A wire feeder has two thin upright sides, and this member ties them together near the top.

- The sides' inner faces are 192 mm apart; it is welded to both.
- Its centre is 146 mm behind the feeder's front and 258 mm above its base.
- Stiffening strips on the sides run past it. The upper one rises to the rear at 28.5°, 15 mm from the member's centre; the lower one curves, and comes no nearer than 22 mm.
- The feeder's sloping control panel ends in front of it, 13 mm from its centre as measured along the upper strip's slope, and reaches from 84 mm left of the middle to 22 mm right.
- Its upper face, parallel to the upper strip, takes two M4 screws for light fittings, 12 and 36 mm left of the middle.
- Someone may push the feeder sideways at this height with 200 N.
- 200 a year.

The upper strip is the nearer one. A 20 mm square tube, set to its slope, stays 5 mm below it, about 10 mm clear of the lower strip and 3 mm behind the control panel's edge. A square section also gives the flat upper face for the screws, which a round tube would not.

For the sideways push I assume the worst, that the sides are hinged at the base and nothing else helps. Each end of the bar then takes 200 x 0.258/2 = 26 N m, and a 2 mm wall sees about 35 N/mm². S235 bears that easily.

The tube is sawn square to 192 mm, so the sides close on its ends and set the feeder's width. Two M4 threads are tapped through the upper wall. Two millimetres give nearly three turns, enough for light fittings.

The part in CadQuery (millimetres):

```python
"""Cross bar, drawn level about its own centre: x runs to the feeder's right, y to its rear, and the screws' face looks up. In the feeder its rear is tilted up by 28.5 degrees."""

import cadquery as cq

FEEDER_W = 196
FEEDER_T = 2
CROSS_BAR = 20
CROSS_BAR_SCREWS = (-36, -12)

length = FEEDER_W - 2 * FEEDER_T
side = CROSS_BAR
wall = FEEDER_T
holes = CROSS_BAR_SCREWS
d = 4

inside = (
    cq.Workplane("XY")
    .box(length, side - 2 * wall, side - 2 * wall)
    .edges("|X")
    .fillet(0.5 * wall)
)

tube = (
    cq.Workplane("XY")
    .box(length, side, side)
    .edges("|X")
    .fillet(1.5 * wall)
    .cut(inside)
    .copyWorkplane(cq.Workplane("XY", origin=(0, 0, side / 2)))
    .pushPoints([(x, 0) for x in holes])
    .circle(d / 2)
    .cutBlind(-(wall + 0.1))
)

result = tube
```
